- Carries a vacuum gauge on its chamber and encloses the measuring cell. Positions in mm, rearwards from the flange face.
- Chamber: DN 25 ISO-KF, ISO 2861; neck within 28 diameter up to 9.
- Loaded from the front: circlip DIN 472 21 x 1, rear face at 10.5; cup, 20.9 diameter to 25, then 19.8 to 31; wave washer, 19.8, and foil, 19.7, to 32; disc, 19.7, stopped at 33. A reversed cup must show.
- From the rear: Kovar header, 21.5 diameter from 40.5, its 22.95 rim sealed at 46; circuit board, 24.8, seated at 48.5, tab 3.1 wide below.
- Outside: magnet rings, bore 28.5, 11 to 30; their sleeve, bore 28, to 35.8; electronics collar, bore 28, 36 to 61.
- From below: M3 cone-point screws at 33.15 and 39; 3 mm guide pin at 52.5.
- 100 N sideways at 134; 5e-9 mbar to 10 bar absolute; 160 °C.
- 3,000 a year.

One piece has to be vacuum wall, magnet seat and bearing for the electronics. 304L welds well and is practically non-magnetic, so the rings' field reaches the cell. I turn it from bar, seal face and bore in one chucking, and electropolish it.

The bore steps from 21 to 20 mm at 26. A reversed cup stops there and covers the circlip groove. Round the header the bore is 22.5 mm, so only the header's rim touches, ready for a laser weld.

A 30 mm shoulder stops the magnets sliding forwards. The 27.95 mm shank gives the collar 0.05 mm play. The lock screw's seat lies at 38.8, 0.2 mm ahead of the screw, so tightening draws the collar home. A 3.3 mm keyway breaks through the hollow end for tab and guide pin.

The weakest section, at the circlip groove, sees 100 x (134 - 9.4)/1,334 mm³ = 9.3 MPa.

The part in FreeCAD (millimetres):

```python
"""Body. z runs rearwards from the flange's face; -Y is below."""

import math
import FreeCAD as App
import Part
from FreeCAD import Vector

FLANGE_D, FLANGE_RIM, FLANGE_TAPER = 40, 3, 15
RECESS_D, RECESS_DEEP = 26.2, 2.5
NECK_D, BORE_D, EDGE = 28, 21, 0.3
NECK_AT = FLANGE_RIM + (FLANGE_D - NECK_D) / 2 * math.tan(math.radians(FLANGE_TAPER))
SHOULDER_D, SHOULDER_L = 30, 0.8
FIT, GAP = 0.05, 0.2  # play of sleeve and collar on the shank; room at each end of the magnet unit
SHANK_D, BODY_L, CELL_D, LEAD_IN = NECK_D - FIT, 61, 18, 0.5
STEP_D, STEP_AT = 20, 26  # a cup that goes in reversed stops here and covers the circlip's groove
SHROUD_D, HEAD_BOARD_AT = 25, 48.5  # the shank's hollow end seats the head board and shields all pins
KEYWAY_W, KEYWAY_DEEP, KEYWAY_AT = 3.3, 1.8, HEAD_BOARD_AT + 0.3  # for head board and guide pin
SEAT_DEEP = 1.8  # 90 degree seats of the two set screws
GROOVE_D, GROOVE_W = 22, 1.1
CUP_AT = 10.5
CUP_L = 20.5
AID_T = 0.2
DISC_T = 1
WAVE_H = 0.8
AID_AT = CUP_AT + CUP_L + WAVE_H
DISC_AT = AID_AT + AID_T
LEDGE_AT = DISC_AT + DISC_T
HEADER_L = 6
HEADER_AT = 40.5
WELD_D, LIP_T, ROOM_D, FLARE_AT = 23, 0.5, 22.5, 38.5
WELD_AT = HEADER_AT + HEADER_L - LIP_T
ROOM_AT = FLARE_AT + (ROOM_D - CELL_D) / 2
SLEEVE_L = 25 - GAP
SLEEVE_AT = 11
MAGNET_L = 7
SPACER_T = 5
GLUE_BED = 0.5
POCKET_L = 2 * MAGNET_L + SPACER_T + GLUE_BED
SLEEVE_SCREW = (POCKET_L + SLEEVE_L) / 2  # from the sleeve's front
COLLAR_L = 6
COLLAR_AT = SLEEVE_AT + SLEEVE_L + GAP
LOCK_AT = COLLAR_AT + COLLAR_L / 2
DRAW = 0.2  # the lock screw's seat lies so far ahead of it that its cone draws the collar home
SEATS_AT = (SLEEVE_AT + SLEEVE_SCREW, LOCK_AT - DRAW)


def turned(*corners):
    """A solid of revolution about z, from (diameter, z) corners."""
    points = [Vector(d / 2, 0, z) for d, z in corners]
    profile = Part.Face(Part.makePolygon(points + points[:1]))
    return profile.revolve(Vector(0, 0, 0), Vector(0, 0, 1), 360)


shoulder, groove = SLEEVE_AT - GAP, CUP_AT - GROOVE_W
body = turned(
    # outside, from the flange's face to the shank's end
    (RECESS_D + 2 * EDGE, 0), (FLANGE_D - 2 * EDGE, 0), (FLANGE_D, EDGE), (FLANGE_D, FLANGE_RIM),
    (NECK_D, NECK_AT), (NECK_D, shoulder - SHOULDER_L),
    (SHOULDER_D, shoulder - SHOULDER_L), (SHOULDER_D, shoulder),
    (SHANK_D, shoulder), (SHANK_D, BODY_L - LEAD_IN), (SHANK_D - 2 * LEAD_IN, BODY_L),
    # inside, back to the flange's face
    (SHROUD_D + 2 * EDGE, BODY_L), (SHROUD_D, BODY_L - EDGE), (SHROUD_D, HEAD_BOARD_AT),
    (WELD_D + 2 * EDGE, HEAD_BOARD_AT), (WELD_D, HEAD_BOARD_AT - EDGE), (WELD_D, WELD_AT),
    (ROOM_D, WELD_AT), (ROOM_D, ROOM_AT), (CELL_D, FLARE_AT), (CELL_D, LEDGE_AT),
    (STEP_D, LEDGE_AT), (STEP_D, STEP_AT), (BORE_D, STEP_AT), (BORE_D, CUP_AT),
    (GROOVE_D, CUP_AT), (GROOVE_D, groove), (BORE_D, groove), (BORE_D, RECESS_DEEP + EDGE),
    (BORE_D + 2 * EDGE, RECESS_DEEP), (RECESS_D, RECESS_DEEP), (RECESS_D, EDGE))

# keyway, open at the shank's end
y, r, top = -(SHANK_D / 2 - KEYWAY_DEEP), KEYWAY_W / 2, BODY_L + KEYWAY_W
left, right = Vector(-r, y, KEYWAY_AT), Vector(r, y, KEYWAY_AT)
round_end = Part.Arc(left, Vector(0, y, KEYWAY_AT - r), right).toShape()
sides = Part.makePolygon([right, Vector(r, y, top), Vector(-r, y, top), left])
keyway = Part.Face(Part.Wire([round_end] + sides.Edges)).extrude(Vector(0, -KEYWAY_W, 0))

seats = [Part.makeCone(0, 2 * SEAT_DEEP, 2 * SEAT_DEEP, Vector(0, -(SHANK_D / 2 - SEAT_DEEP), z), Vector(0, -1, 0))
         for z in SEATS_AT]
for tool in [keyway] + seats:
    body = body.cut(tool)

result = body
Part.show(result)
```
